- Spreads a pack's load over the back of a wearable frame, and anchors the vest, pack and chest straps.
- Datum: spine axis; heights along the spine.
- Behind it, a yoke 230 mm wide spans heights 290 to 322. Screws M5 at ±100 mm, heights 297 and 315.
- Lower down, a collar on the spine has one M5 thread on the centre line, at height 168. Plate and yoke are set together from 40 mm lower to 80 mm higher, in steps of 10, while the collar stays.
- Two 25 mm vest straps pass through the plate just under the yoke, 42 mm each side, and go round it.
- A 50 mm chest strap is sewn on at each side, at height 192.
- Load: up to 400 N. A foam pad is glued to the front.
- Outdoor use; 100 pieces yearly.

This is a flat piece with many openings, so it is laser cut, from 2.5 mm 7075-T6: no stiffer than other aluminium, but strong for its weight, and thin under a vest. It is tumbled, so that no edge cuts the webbing, and anodised.

The four yoke screws share 400 N, 100 N each. The collar stays put while the plate moves, so a row of 13 holes runs down the centre from height 208 to 88, one for each setting. A narrow tail carries the lowest ones.

The vest straps go through slots of 27 × 4 mm at height 282, directly under the yoke, so they can be looped round it and pull on the yoke instead of on thin sheet. The chest straps have upright slots of 4 × 52 mm, with 9 mm of metal outside them. Two large windows take out weight and leave a centre strip, side strips and a top band, which join the collar, strap slots and yoke.

The part in build123d (millimetres):

```python
"""Back plate. The straps of vest and pack go through its upper slots and round the yoke; the chest strap is sewn into the side slots.
Its row of holes meets the collar at each height of the back.
Y is the height along the spine. Z runs forward from the plate's rear face, which lies 21 mm in front of the spine axis."""

from build123d import *

BACK_SHORTER, BACK_LONGER = 40, 80  # how far plate and yoke can be set down and up from the heights below
LENGTH_STEP = 10
CLEAR = {3: 3.4, 4: 4.5, 5: 5.5, 6: 6.6, 8: 9.0}
WEB_SLOT = (27, 4)
WAIST_W = 50
RING_Z = 168
YOKE_Y = 306
BACK_T = 2.5
BACK_HALF = 100
BACK_SHAPE = [(12, 79, 8), (22, 134, 12), (BACK_HALF, 152, 12), (BACK_HALF, 272, 20), (110, 288, 8), (110, 322, 8)]
BACK_WINDOW = [(17, 160, 8), (77, 168, 8), (77, 268, 8), (12, 268, 8)]
BACK_SLOT_AT, CHEST_SLOT_AT = (42, 282), (89, 192)
SHOULDER_X = 100
SHOULDER_SCREWS = (YOKE_Y - 9, YOKE_Y + 9)
DOWN = (Align.CENTER, Align.CENTER, Align.MAX)


def outline(corners):
    """A polygon through (x, y), or (x, y, radius) where the corner is rounded."""
    with BuildSketch() as shape:
        Polygon(*[c[:2] for c in corners], align=None)
        for x, y, *radius in corners:
            if radius:
                fillet(shape.vertices().sort_by_distance((x, y, 0))[0], radius[0])
    return shape.sketch


def both_sides(half):
    """The mirror image of a row of points, then the row itself."""
    return [(-x, *rest) for x, *rest in reversed(half)] + list(half)


def at_height(points, z, under=False):
    """Places on a face at height z that looks up, or down."""
    return [Pos(x, y, z) * Rot(180 * under, 0, 0) for x, y in points]


def drill(places, d, depth, lead_in=0.0):
    with Locations(*places):
        Cylinder(d / 2, depth, align=DOWN, mode=Mode.SUBTRACT)
        if lead_in:
            Cone(d / 2, d / 2 + lead_in, lead_in, align=DOWN, mode=Mode.SUBTRACT)


BACK_SETTINGS = range(-BACK_SHORTER, BACK_LONGER + 1, LENGTH_STEP)
SHOULDER_HOLES = [(x, y) for x in (-SHOULDER_X, SHOULDER_X) for y in SHOULDER_SCREWS]
BACK_HOLES = [(0, RING_Z - k) for k in BACK_SETTINGS] + SHOULDER_HOLES

with BuildPart() as plate:
    with BuildSketch():
        add(outline(both_sides(BACK_SHAPE)))
        for k in (1, -1):
            add(outline([(k * x, y, r) for x, y, r in BACK_WINDOW]), mode=Mode.SUBTRACT)
        with Locations(*both_sides([BACK_SLOT_AT])):
            RectangleRounded(*WEB_SLOT, 1, mode=Mode.SUBTRACT)
        with Locations(*both_sides([CHEST_SLOT_AT])):
            RectangleRounded(WEB_SLOT[1], WAIST_W + 2, 1, mode=Mode.SUBTRACT)
    extrude(amount=BACK_T)
    drill(at_height(BACK_HOLES, BACK_T), CLEAR[5], BACK_T)

result = plate.part
```
